Two 100 W servo motors, 0.7 kg each, lie across a robot's forearm and drive belts that run along it with a pull of up to 75 N; each motor needs a mount that can be shifted 1.5 mm either way along the forearm to set the belt, which makes 600 mounts a year. The motor has a 40 mm square flange 5 mm thick, a 30 mm pilot 2.5 mm high and four 4.5 mm holes on a 46 mm circle at 45°, and from its axis the forearm offers ledges that begin 22 mm to either side, with one M4 thread in each at 28 mm. The pocket around them is 70 mm across, its end walls are at least 26 mm from the axis, and one end narrows to 46 mm across at that distance.

The motor hangs between two ledges, so the mount is a flat bridge over them with the motor screwed to its underside. It is laser cut from 5 mm mild steel. M4 × 10 screws pass the 5 mm flange and fill the plate's thread exactly.

The body is 42 mm square, and a tab on each side reaches 34 mm from the axis. That gives 12 mm of bearing on each ledge and leaves 1 mm to the pocket's side. The tabs narrow from 24 to 16 mm, and the square body keeps clear of the pocket's narrow end.

A 30.2 mm hole takes the motor's pilot, and the pulley's hub can turn inside it. The two slots, 4.5 mm wide with 3 mm of travel, lie along the forearm in line with the belt.

The plate is the same when turned half round, so it fits either motor.

CAD program (FreeCAD, mm):

```python
"""Wrist motor plate."""

import math
import FreeCAD as App
import Part
from FreeCAD import Vector

CLEAR = {3: 3.4, 4: 4.5, 5: 5.5, 6: 6.6, 8: 9, 10: 11, 14: 15.5, 16: 18}
SERVO_40_PILOT, SERVO_40_PCD, SERVO_40_SCREW = 30, 46, 4
WRIST_PLATE_T = 5
PLATE_SCREW_Y = 28
TENSION = 3  # travel of a motor plate in its slots


def outline(points):
    """A face through corners (u, v), or (u, v, radius) where they are rounded."""
    wire = Part.makePolygon([Vector(p[0], p[1], 0) for p in points + points[:1]])
    return Part.Face(wire)


def prism(points, height):
    """The outline extruded along z, with its corners rounded."""
    solid = outline(points).extrude(Vector(0, 0, height))
    for radius in sorted({p[2] for p in points if len(p) > 2}):
        spots = [Vector(p[0], p[1], height / 2) for p in points if p[2:] == (radius,)]
        edges = [e for e in solid.Edges if any((e.CenterOfMass - s).Length < 1e-4 for s in spots)]
        solid = solid.makeFillet(radius, edges)
    return solid


def slot(at, travel, d, height):
    """A slot along x, with its round ends centred travel apart."""
    a, r = travel / 2, d / 2
    wire = Part.Wire([
        Part.LineSegment(Vector(-a, -r, 0), Vector(a, -r, 0)).toShape(),
        Part.Arc(Vector(a, -r, 0), Vector(a + r, 0, 0), Vector(a, r, 0)).toShape(),
        Part.LineSegment(Vector(a, r, 0), Vector(-a, r, 0)).toShape(),
        Part.Arc(Vector(-a, r, 0), Vector(-a - r, 0, 0), Vector(-a, -r, 0)).toShape(),
    ])
    return Part.Face(wire).extrude(Vector(0, 0, height)).translated(at)


def circle(pcd, count, start=0):
    angles = [math.radians(start + 360 * k / count) for k in range(count)]
    return [Vector(pcd / 2 * math.cos(a), pcd / 2 * math.sin(a), 0) for a in angles]


def wrist_plate_blank():
    half = [(21, -21, 3), (21, 21, 3), (12, 21), (8, 34, 4), (-8, 34, 4), (-12, 21)]
    blank = prism(half + [(-p[0], -p[1], *p[2:]) for p in half], WRIST_PLATE_T)
    cutters = [Part.makeCylinder(SERVO_40_PILOT / 2 + 0.1, WRIST_PLATE_T + 2, Vector(0, 0, -1))]
    for y in (-PLATE_SCREW_Y, PLATE_SCREW_Y):
        cutters.append(slot(Vector(0, y, -1), TENSION, CLEAR[4], WRIST_PLATE_T + 2))
    return blank.cut(cutters)


WRIST_PLATE_TAPS = [
    Part.makeCylinder(SERVO_40_SCREW / 2, WRIST_PLATE_T + 2, p - Vector(0, 0, 1))
    for p in circle(SERVO_40_PCD, 4, 45)
]

plate = wrist_plate_blank().cut(WRIST_PLATE_TAPS)

result = plate
Part.show(result)
```
